The spray gun of a painting machine must come off by hand for cleaning and go back to the same place. This part joins the gun's mounting rod to the machine's carrying bar.

- The bar is 20 thick, with two 6.6 mm holes on one line at x -43 and x 20. M6 thumb screws come through from the front and stand out 10 mm behind it.
- The rod, 10 mm in diameter, points forward from the plane of the bar's back face, at x -16, 54 below the holes. Its end has an M6 thread 14 deep. The gun grips it around a point 29 in front of that plane.
- Gun and fittings weigh 3 kg. In an emergency stop their weight and braking forces add up to 120 N on the rod, in any direction.
- Paint, cleaner and frequent handling.
- 40 a year.

The part is flat, so a laser-cut T of 8 mm 6061-T6 does the job and keeps the weight on the gun's axes low. The top bar takes the two thumb screws; a leg 24 wide hangs from it to the rod.

The thickness comes from the thumb screws. They stand out 10 mm, so 8 mm of plate gives them full M6 threads in the plate itself, and there are no loose nuts to drop into the booth. It is also strong enough: the gun loads the rod 42 mm below the leg's root and 33 mm in front of the plate's middle, an arm of 53.4 mm, so 120 N in the worst direction gives 6,410 N mm / 256 mm³ = 25 MPa, about a tenth of the alloy's yield strength.

A 6.6 mm hole lets a screw from behind pull the rod against the plate. All corners are rounded R5, for hands and for wiping.

CAD program (OpenSCAD, mm):

```openscad
// Gun plate. Hangs behind the bar from the two knobs; y = 0 is their line.

$fn = 96;

CLEAR_6 = 6.6;
BAR_TOP = -82;
KNOB_X = [-43, 20];
KNOB_DOWN = 16;
GUN_AT = [12, -19, -152];
GUN_ROD_X = -16;
GUN_PLATE_T = 8;
eps = 0.01;

module drill(d, depth, points) {
    for (p = points)
        translate([p[0], p[1], -eps])
            cylinder(d = d, h = depth + 2 * eps);
}

// Rounds the inner and outer corners alike.
module outline(points, radius) {
    offset(r = radius)
        offset(r = -2 * radius)
            offset(delta = radius)
                polygon(points);
}

rod_y = GUN_AT[2] - BAR_TOP + KNOB_DOWN;
x0 = KNOB_X[0] - 12;
x1 = KNOB_X[1] + 12;
leg = 12;

module plate() {
    difference() {
        linear_extrude(GUN_PLATE_T)
            outline([
                [x0, 12],
                [x0, -12],
                [GUN_ROD_X - leg, -12],
                [GUN_ROD_X - leg, rod_y - leg],
                [GUN_ROD_X + leg, rod_y - leg],
                [GUN_ROD_X + leg, -12],
                [x1, -12],
                [x1, 12]
            ], 5);
        drill(6, GUN_PLATE_T, [for (x = KNOB_X) [x, 0]]);
        drill(CLEAR_6, GUN_PLATE_T, [[GUN_ROD_X, rod_y]]);
    }
}

plate();
```
